- Holds an encoder's circuit board at a set height over a turning glass disc, and keeps grease and dust off the disc.
- Datum: the motor's rear bracket, z = 0, and the shaft's axis.
- Bracket: a boss 33.88 across and 1.3 high centres the part. The disc's hub, 12 across, turns in the boss's 15 hole, behind which lies a greased, shielded bearing. Three M2.5 threads lie on a 54 circle from 30°.
- Disc: 44 across, z = 2.9 to 3.9. Its chip hangs 0.9 below the board and needs a gap of 1.3.
- Board: 1 thick, 60 across with a flat 24.7 from the axis at 90°, an 8 hole in the middle round the hub screw's 5.5 head, 2.7 screw holes over the threads; two 1.7 locating holes at radius 25.5, at 0° and 195°. The chip must sit within 0.4 of its place.
- Loose cores run round the outside, 32 from the axis where they pass a screw. A sealed cover lies over the whole encoder.
- Air at about 93 °C.
- 20,000 pieces a year.

The board's underside must lie at 3.9 + 1.3 + 0.9 = 6.1 mm, and that is the body's height. It has to keep this height at 93 °C, so I mould it in PPS-GF40, which is stiff and hardly creeps there.

The form is a cup that the board closes, but for the hole in its middle. It is 49.4 across with a 1.5 wall, about 1.1 clear of the disc's rim. The 1.5 floor stays 1.4 below the disc. A 34 bore in the floor centres the cup on the boss with 0.06 of play a side.

The cup is a screen, not a seal: 1.5 stays open round the hub in the boss, and 1.25 round the screw's head in the board. There the disc relies on the bearing's shields to hold back grease, and on the sealed cover to keep out dust.

Three posts on the wall take the screws right through board and body into the bracket, so the same screws hold both and the plastic needs no threads. The posts reach 30.1 from the axis and clear the cores.

Two pegs, 1.6 across, locate the board with 0.05 a side. They stand 195° apart, not 180°, so the board goes on one way only. Walls and posts have 1° of draft.

The model, in CadQuery:

```python
"""Encoder body. z = 0 lies on the rear bracket; the board closes the top."""

import math
import cadquery as cq

LEAD = 0.3  # lead-in chamfer
DECK_Z = 50
REAR_BOSS_D = 34
DISC_T = 1
DISC_Z = 52.9
DISC_GAP = 1.3  # the chip reads from 1 to 2; the seating of the disc's hub on the shaft and the play in the shaft's bearing widen the gap
ENCODER_D, ENCODER_WALL = 49.4, 1.5
POST_PCD, POST_D, POST_ANGLE = 54, 6, 30
PEG_R = 25.5
PEG_ANGLES = (0, 195)
PEG_D = 1.6
PEG_H = 1.6
PEG_POST_D = 3
DETECTOR_T = 0.9
BOARD_Z = DISC_Z + DISC_T + DISC_GAP + DETECTOR_T
BOARD_HOLE = 2.7


def polar(r, angle):
    return r * math.cos(math.radians(angle)), r * math.sin(math.radians(angle))


def circle_of(pcd, count, angle):
    return [polar(pcd / 2, angle + k * 360 / count) for k in range(count)]


def lean(height, angle):
    return height * math.tan(math.radians(angle))


POSTS = circle_of(POST_PCD, 3, POST_ANGLE)
PEGS = [polar(PEG_R, angle) for angle in PEG_ANGLES]


def cones(points, r1, r2, height, z=0):
    """Upright cones at the points, from radius r1 at z to r2 at the top."""
    cone = cq.Solid.makeCone(r1, r2, height, cq.Vector(0, 0, z), cq.Vector(0, 0, 1))
    return cq.Workplane("XY").pushPoints(points).eachpoint(cone)


high, r = BOARD_Z - DECK_Z, ENCODER_D / 2
slope = lean(high, 1)
cup = [(REAR_BOSS_D / 2 + LEAD, 0), (r, 0), (r - slope, high), (r - ENCODER_WALL, high), (r - ENCODER_WALL - slope, ENCODER_WALL), (REAR_BOSS_D / 2 + 0.03, ENCODER_WALL), (REAR_BOSS_D / 2, LEAD)]
floor_r = r - ENCODER_WALL - slope

body = (
    cq.Workplane("XZ")
    .polyline(cup)
    .close()
    .revolve(360, (0, 0, 0), (0, 1, 0))
    .edges("%CIRCLE")
    .filter(lambda e: abs(e.radius() - floor_r) < 0.01)
    .fillet(0.5)
)
body = (
    body.union(cones(POSTS, POST_D / 2 + slope, POST_D / 2, high))
    .cut(cones(POSTS, BOARD_HOLE / 2, BOARD_HOLE / 2 + slope, high))
    .union(cones(PEGS, PEG_POST_D / 2 + slope, PEG_POST_D / 2, high))
    .union(cones(PEGS, PEG_D / 2, PEG_D / 2 - lean(PEG_H, 1), PEG_H, high))
    .edges(">Z")
    .chamfer(LEAD)
)

result = body
```
